This part hangs a robot's tool arm below two guide blocks that run under a beam. The datum is midway between the blocks, on their faces; x runs along the beam and z up. Each block is 34 mm wide and takes four M4 screws on a 26 mm square, centred at x = ±28.5. The arm's top lies at z = -42. It hangs on two shoulder screws, 8 mm across and 6 mm deep in this part with M6 threads beyond, at x = 25 and -1, and on an M6 nylon screw at x = -20. On one side, at y = 17.5, a drive plate needs M4 threads at x = ±28.5, z = -5.5; on the other, a flat sensor needs an M3 thread at x = -29, z = -35.5. A snag pulls 230 N sideways, 257 mm below the datum. Outdoors, 120 a year.

Wide on top for the blocks, narrow below for one row of screws: that makes a T, milled from 6061-T6 in two set-ups on a machine with a rotary axis. The flange is 114 × 35 mm, which covers both blocks and puts its edge at the drive plate's 17.5. It is 11 mm thick, so the M4 threads in that edge have 3.5 mm of metal above and below.

The web is 17 mm wide. The M4 heads, 7 mm across and 13 mm off centre, pass it by 1 mm, and the 8 mm shoulder bores keep 4.5 mm of wall. Strength doesn't set it: 230 N at the bores makes about 51 Nm, or 15 MPa over the 72 mm of length left between the holes. The web is 94 mm long, which holds all three arm screws and gives the sensor a flat side. Anodising protects the part from weather.

CAD program (CadQuery, mm):

```python
"""Hanger."""

import cadquery as cq

PITCH = {3: 0.5, 4: 0.7, 5: 0.8, 6: 1, 8: 1.25}
THREAD_DEPTH = {3: 8, 4: 9, 5: 10, 6: 13, 8: 16}
CLEAR = {3: 3.4, 4: 4.5, 5: 5.5, 6: 6.6, 8: 9}
SIDES = (-1, 1)
BLOCK_LENGTH = 57
BLOCK_HOLES = [(a * 13, b * 13) for a in SIDES for b in SIDES]
HANGER_W, HANGER_H, HANGER_FLANGE, HANGER_WEB, FINGER_XS = 35, 42, 11, (17, 94), [s * BLOCK_LENGTH / 2 for s in SIDES]
SWIVEL_X = 25
LIMIT_X = -1
BREAKAWAY_X = -20
SHOULDER = (8, 16)
SHOULDER_SINK = 6
SWIVEL_SWITCH = (-29, 6.5 - HANGER_H)


def drill(body, face, points, d, depth):
    return body.copyWorkplane(face).pushPoints(points).circle(d / 2).cutBlind(depth)


def tap(body, face, points, d, depth=None):
    """A blind thread, drilled two pitches deeper."""
    depth = depth or THREAD_DEPTH[d]
    body = drill(body, face, points, d, depth)
    return drill(body, face, points, round(d - PITCH[d] + 0.01, 1), depth + 2 * PITCH[d])


def hanger_holes():
    return [(s * BLOCK_LENGTH / 2 + x, y) for s in SIDES for x, y in BLOCK_HOLES]


def hanger_plate(height, width, length=2 * BLOCK_LENGTH):
    return cq.Workplane("XY").rect(length, width).extrude(-height).edges("|Z").fillet(3)


def shoulder_seats():
    return [(x, 0) for x in (SWIVEL_X, LIMIT_X)]


def swivel_switch_seat():
    return SWIVEL_SWITCH[0], -HANGER_WEB[0] / 2, SWIVEL_SWITCH[1]


# each workplane's normal points into the material
underside = cq.Workplane("XY", origin=(0, 0, -HANGER_H))
switch_face = cq.Workplane("ZX", origin=swivel_switch_seat())
finger_face = cq.Workplane("XZ", origin=(0, HANGER_W / 2, -HANGER_FLANGE / 2))

hanger = hanger_plate(HANGER_FLANGE, HANGER_W).union(hanger_plate(HANGER_H, *HANGER_WEB))
hanger = hanger.copyWorkplane(cq.Workplane("XY")).pushPoints(hanger_holes()).hole(CLEAR[4])
hanger = tap(hanger, underside, [(BREAKAWAY_X, 0)], 6)
hanger = drill(hanger, underside, shoulder_seats(), SHOULDER[0], SHOULDER_SINK)
hanger = tap(hanger, underside, shoulder_seats(), 6, SHOULDER_SINK + THREAD_DEPTH[6])
hanger = tap(hanger, switch_face, [(0, 0)], 3)
hanger = tap(hanger, finger_face, [(x, 0) for x in FINGER_XS], 4)

result = hanger
```
